A small inductive switch sits on the back of a gripper finger and must be held there, yet slide for setting. Positions: X along the back, Y away from it, Z from the finger's mid-thickness.

- Finger: 6.5 mm thick, with one M3 thread in its upper side at X 22.5, Y -2.8. The screw has a 6 mm washer.
- Switch: X 18.5 to 41.5. Its base is 6.5 mm wide up to Y 1.9; above that a ridge, 3.7 mm wide, rises to Y 5.5.
- A lug on the switch, 3 mm long at X 24, reaches down to Z -3.25 and up to Y 3.1. It must take any pull on the cable, which leaves toward X 0.
- A 2.5 mm lamp on the ridge at X 31.3 must stay visible.
- Setting: 1.4 mm each way along X, switch and holder together.
- Moist air, constant jaw movement; 1,500 a year.

One screw has to hold the switch down, sideways and lengthwise, so the clamp is a folded channel with a tab. Sheet of 304, 0.76 mm thick, stands the moisture, and laser cutting and folding need no press tool.

The tab lies on the finger's side. Its slot is 3.2 x 5.8 mm, which gives the 3 mm screw its 1.4 mm each way. A 45° joggle steps the sheet in from the 6.5 mm finger to a channel 4 mm wide, 0.3 mm more than the ridge. The channel's back lies on top of the switch at Y 5.5. Folded square it would only touch there, and the screw, which pulls along Z, would not press the switch down. So the fold between the joggled side and the back goes 4° past square, which sets the back's far edge 0.3 mm low (4 x tan 4°) while the clamp is free; as the screw pulls the tab flat, the back presses the switch onto the finger. The next fold stops 4° short of square. At 90° the lower flange of the free clamp would lean in 0.2 mm at its edge (3.3 x tan 4°), more than the 0.15 mm that it has beside the ridge as the clamp is put on. Once the switch holds the back level, the flange leans out about as much, clear of the ridge.

A notch in the lower flange, 3.2 mm long, takes the 3 mm lug and with it the cable's pull. A small tab folded round the far end, 0.2 mm from the switch, closes the channel there.

The 2.9 mm lamp window and a 3 mm sight hole lie at bends, so they are drilled after folding.

The part in CadQuery (millimetres):

```python
"""Switch clamp."""

from math import cos, radians, tan

import cadquery as cq

JAW_T = 6.5
SCREW_D = 3
SCREW_X = 22.5
SCREW_Y = -2.8
SWITCH_FROM, SWITCH_L, SWITCH_H = 18.5, 23, 5.5
LUG_X, LUG_L, LUG_H, LUG_PLAY = 24, 3, 3.1, 0.1  # lies in a notch of the clamp's lower flange and takes the cable's pull
SWITCH_SLIDE = 1.4  # clamp and switch slide so far each way along the finger, for setting
SHEET_T, BEND_R, JOGGLE_Y, JOGGLE_ANGLE = 0.76, 0.76, 2.2, 45  # the joggle is as steep as this sheet folds
CLAMP_FROM, CLAMP_L, CLAMP_EDGE, CHANNEL_W = 18.3, 22.5, 0.8, 4
CLAMP_OVERBEND = 4  # the channel's back is folded so many degrees too far: as the screw pulls the tab flat, it presses the switch on its seat
TAB_L, TAB_W, TAB_R = 15, 6.5, 1.5
LIP_EDGE = 2.2  # lower flange of the clamp, once the switch holds the back level
END_TAB_EDGE, END_TAB_R, END_TAB_GAP = 2.6, 0.8, 0.2
SCREW_SLOT_W = 3.2  # under the washer
SIGHT_D, SIGHT_X, SIGHT_Y, WINDOW_D, WINDOW_X = 3, 27.7, 1.3, 2.9, 31.3
BACK_DROP = (CHANNEL_W + SHEET_T) * tan(radians(CLAMP_OVERBEND))  # the back's far edge lies so much lower while the clamp is free, as drawn here
END_TAB_W = CHANNEL_W - 2 * BEND_R - BACK_DROP  # keeps to the flat between the folds, which the overbend moves a little aside
SCREW_SLOT_L = SCREW_D + 2 * SWITCH_SLIDE
SWITCH_TO = SWITCH_FROM + SWITCH_L
END_TAB_X = SWITCH_TO + END_TAB_GAP + SHEET_T / 2
JOGGLE_RUN = (JAW_T - CHANNEL_W) / 2 / tan(radians(JOGGLE_ANGLE))
CLAMP_SECTION = [
    (-TAB_W, (JAW_T + SHEET_T) / 2),
    (JOGGLE_Y, (JAW_T + SHEET_T) / 2),
    (JOGGLE_Y + JOGGLE_RUN, (CHANNEL_W + SHEET_T) / 2),
    (SWITCH_H + SHEET_T / 2, (CHANNEL_W + SHEET_T) / 2),
    (SWITCH_H + SHEET_T / 2 - BACK_DROP, -(CHANNEL_W + SHEET_T) / 2),
    (LIP_EDGE - BACK_DROP, -(CHANNEL_W + SHEET_T) / 2),
]


def folded_sheet(workplane, points):
    """The outline of a sheet whose middle follows these points, with a bend at each corner."""
    radius = BEND_R + SHEET_T / 2
    path = [cq.Vector(*p) for p in points]
    ways = [(b - a).normalized() for a, b in zip(path, path[1:])]
    normals = [cq.Vector(-d.y, d.x) for d in ways]

    # Each bend: start, middle and end on the sheet's middle line, with the normals there
    bends = []
    for i, corner in enumerate(path[1:-1]):
        half = ways[i].getAngle(ways[i + 1]) / 2
        inward = (ways[i + 1] - ways[i]).normalized()
        bends.append([
            (corner - ways[i] * (radius * tan(half)), normals[i]),
            (corner + inward * (radius / cos(half) - radius), (normals[i] + normals[i + 1]).normalized()),
            (corner + ways[i + 1] * (radius * tan(half)), normals[i + 1]),
        ])

    def face_point(station, side):
        point, normal = station
        p = point + normal * (side * SHEET_T / 2)
        return p.x, p.y

    start, end = (path[0], normals[0]), (path[-1], normals[-1])
    outline = workplane.moveTo(*face_point(start, 1))
    for a, m, b in bends:
        outline = outline.lineTo(*face_point(a, 1)).threePointArc(face_point(m, 1), face_point(b, 1))
    outline = outline.lineTo(*face_point(end, 1)).lineTo(*face_point(end, -1))
    for a, m, b in reversed(bends):
        outline = outline.lineTo(*face_point(b, -1)).threePointArc(face_point(m, -1), face_point(a, -1))
    return outline.lineTo(*face_point(start, -1)).close()


def clamp_plan(reach):
    """The clamp's tab and strip seen from above, out to y = reach."""
    tab = [(CLAMP_FROM, -TAB_W), (CLAMP_FROM + TAB_L, -TAB_W)]
    throat = (CLAMP_FROM + TAB_L, CLAMP_EDGE)
    return (
        cq.Sketch()
        .polygon([*tab, throat, (CLAMP_FROM + CLAMP_L, CLAMP_EDGE), (CLAMP_FROM + CLAMP_L, reach), (CLAMP_FROM, reach), tab[0]])
        .vertices("<Y")
        .fillet(TAB_R)
        .reset()
        .vertices(cq.selectors.NearestToPointSelector((*throat, 0)))
        .fillet(BEND_R)
        .reset()
    )


wall = SWITCH_H + SHEET_T / 2

# Tab, joggle and channel
clamp = folded_sheet(cq.Workplane("YZ", origin=(CLAMP_FROM, 0, 0)), CLAMP_SECTION).extrude(CLAMP_L)
clamp = clamp.intersect(cq.Workplane("XY").placeSketch(clamp_plan(2 * SWITCH_H)).extrude(JAW_T, both=True))

# End tab, folded round the switch's nose; it is square to the sloping back
end_tab_plane = cq.Plane(
    origin=(0, wall - BACK_DROP / 2, 0), xDir=(1, 0, 0), normal=(0, tan(radians(CLAMP_OVERBEND)), 1)
)
end_tab = folded_sheet(
    cq.Workplane(end_tab_plane),
    [(CLAMP_FROM + CLAMP_L, 0), (END_TAB_X, 0), (END_TAB_X, END_TAB_EDGE - wall)],
).extrude(END_TAB_W / 2, both=True)
clamp = clamp.union(end_tab).edges("|X").edges(">X").fillet(END_TAB_R)

# Notch in the lower flange for the switch's lug
clamp = clamp.cut(
    cq.Workplane("XY", origin=(LUG_X, 0, -JAW_T))
    .box(LUG_L + 2 * LUG_PLAY, LUG_H + LUG_PLAY, JAW_T, centered=(True, False, False))
)

# Setting slot, sight hole, and the window for the switch's lamp
clamp = (
    clamp
    .cut(cq.Workplane("XY", origin=(SCREW_X, SCREW_Y, 0)).slot2D(SCREW_SLOT_L, SCREW_SLOT_W).extrude(JAW_T))
    .cut(cq.Workplane("XY", origin=(SIGHT_X, SIGHT_Y, 0)).circle(SIGHT_D / 2).extrude(JAW_T))
    .cut(cq.Workplane("XZ", origin=(WINDOW_X, wall, 0)).circle(WINDOW_D / 2).extrude(SHEET_T, both=True))
)

result = clamp
```
